- Joins the turning ring of a camera head's pan bearing to the tilt housing above, and takes the pan motor's torque.
- Datum: the bearing's upper face; z up. With the pan at 0°, x is right and y ahead.
- Bearing: the turning ring has a 20 mm bore, a 42 mm outside and six M3 threads on a 28 mm circle. The ring round it stands still.
- Motor shaft: 8 mm, from below up to z 9, cross-drilled 3 mm at z 4.
- Tilt housing: 65 mm wide with a flat underside at z 17. The same six M3 screws come down through it, the first on +x.
- End stop: a fixed post with a 13 mm head stands 49 mm from the axis, at 120° from x toward y, its head at z 9 to 14.5. Pan must end at 170° each way.
- Torque: 3.5 N m, 7 N m peak. Outdoors.
- 30 a year.

All the fits share one axis, so the piece is turned from 6061-T6 bar and then drilled in a jig.

A 19.97 mm spigot, 6 mm deep, centres it in the bearing. A 36 mm neck stands on the turning ring alone and clears the fixed one. At z 9 it widens to a 74 mm disc, 8 mm thick, which gives the tilt housing a broad seat.

A spring pin through neck and shaft at z 4 carries the torque. At 7 N m each side bears 440 N on about 3 × 8 mm, or 18 MPa. The pin's hole runs between the six 3.4 mm screw holes, with nearly 4 mm of metal to the nearest.

For the end stop, a 4 mm hole goes 12 mm into the disc's rim at z 13. A 28 mm dowel in it reaches 53 mm from the axis and meets the post's head. The two touch 10° short of a half turn, so one pin opposite the post ends the pan at 170° both ways.

The model, in build123d:

```python
"""Turntable."""

import math
from build123d import *

CLEAR = {3: 3.4, 4: 4.5, 5: 5.5, 6: 6.6, 8: 9, 10: 11, 12: 13.5, 14: 15.5, 16: 17.5, 20: 22}  # ISO 273
PLATFORM_TOP = 1028
PAN_BOX = (80, 100)
PAN_WALL = 6
PAN_TOP = PLATFORM_TOP + PAN_BOX[1]
PAN_REGISTER = 1
SLEW_BORE = 20
SLEW_H = 12
SLEW_PCD = (28, 57)
NECK_D, NECK_H, DISC_H, DISC_D = 36, 9, 8, 74
SLEW_Z = PAN_TOP - PAN_REGISTER
PAN_STOP_ANGLE = 120
PAN_PIN = (4, 28)
PAN_PIN_IN = 12
SERVO_SHAFT = 8
CROSS_PIN = 3
CROSS_PIN_Z = 21
X, Y, Z = Vector(1, 0, 0), Vector(0, 1, 0), Vector(0, 0, 1)
DOWN = (Align.CENTER, Align.CENTER, Align.MAX)


def outline(corners):
    """A face from corners (x, y), or (x, y, radius) where the corner is rounded."""
    ends = []
    for before, corner, after in zip(corners[-1:] + corners[:-1], corners, corners[1:] + corners[:1]):
        at, radius = Vector(*corner[:2]), sum(corner[2:])
        back, on = (Vector(*before[:2]) - at).normalized(), (Vector(*after[:2]) - at).normalized()
        if radius:
            half = math.acos(back.dot(on)) / 2
            run = radius / math.tan(half)
            ends.append((at + back * run, at + (back + on).normalized() * (radius / math.sin(half) - radius), at + on * run))
        else:
            ends.append((at,))
    edges = [Edge.make_line(a[-1], b[0]) for a, b in zip(ends, ends[1:] + ends[:1])]
    face = Face(Wire(edges + [Edge.make_three_point_arc(*arc) for arc in ends if len(arc) == 3]))
    return face if face.normal_at().Z > 0 else -face


def polar(radius, degrees):
    return radius * math.cos(math.radians(degrees)), radius * math.sin(math.radians(degrees))


def circle_of(count, diameter, start=0):
    return [polar(diameter / 2, start + 360 * k / count) for k in range(count)]


def turn(profile, mode=Mode.ADD):
    """Revolves corners (diameter, z) about z; a third number chamfers that corner."""
    corners = []
    for before, corner, after in zip(profile[-1:] + profile[:-1], profile, profile[1:] + profile[:1]):
        at = Vector(corner[0] / 2, corner[1])
        points = [at + (Vector(d / 2, z) - at).normalized() * corner[2] for d, z, *_ in (before, after)] if corner[2:] else [at]
        corners += [(p.X, p.Y) for p in points]
    revolve(Plane.XZ * outline(corners), Axis.Z, mode=mode)


def drill(d, points, plane=Plane.XY, depth=None):
    """Holes through the piece, or down from the plane to a depth."""
    with Locations(plane), Locations(*points):
        if depth:
            Cylinder(d / 2, depth, align=DOWN, mode=Mode.SUBTRACT)
        else:
            Cylinder(d / 2, 4000, mode=Mode.SUBTRACT)


def facing(way, at=(0, 0, 0)):
    """An upright plane that looks along a level direction; its y is up."""
    return Plane(at, Z.cross(way), way)


top = NECK_H + DISC_H
with BuildPart() as table:
    turn([(SERVO_SHAFT, -6, 0.5), (SLEW_BORE - 0.03, -6, 0.5), (SLEW_BORE - 0.03, 0), (NECK_D, 0), (NECK_D, NECK_H),
          (DISC_D, NECK_H, 1), (DISC_D, top, 1), (SERVO_SHAFT, top)])
    drill(CLEAR[3], circle_of(6, SLEW_PCD[0]))
    drill(CROSS_PIN, [(0, PAN_TOP - PAN_WALL + CROSS_PIN_Z - SLEW_Z - SLEW_H)], facing(Y))
    rim = facing(-X.rotate(Axis.Z, PAN_STOP_ANGLE)).offset(DISC_D / 2)
    drill(PAN_PIN[0], [(0, NECK_H + DISC_H / 2)], rim, PAN_PIN_IN)

result = table.part
```
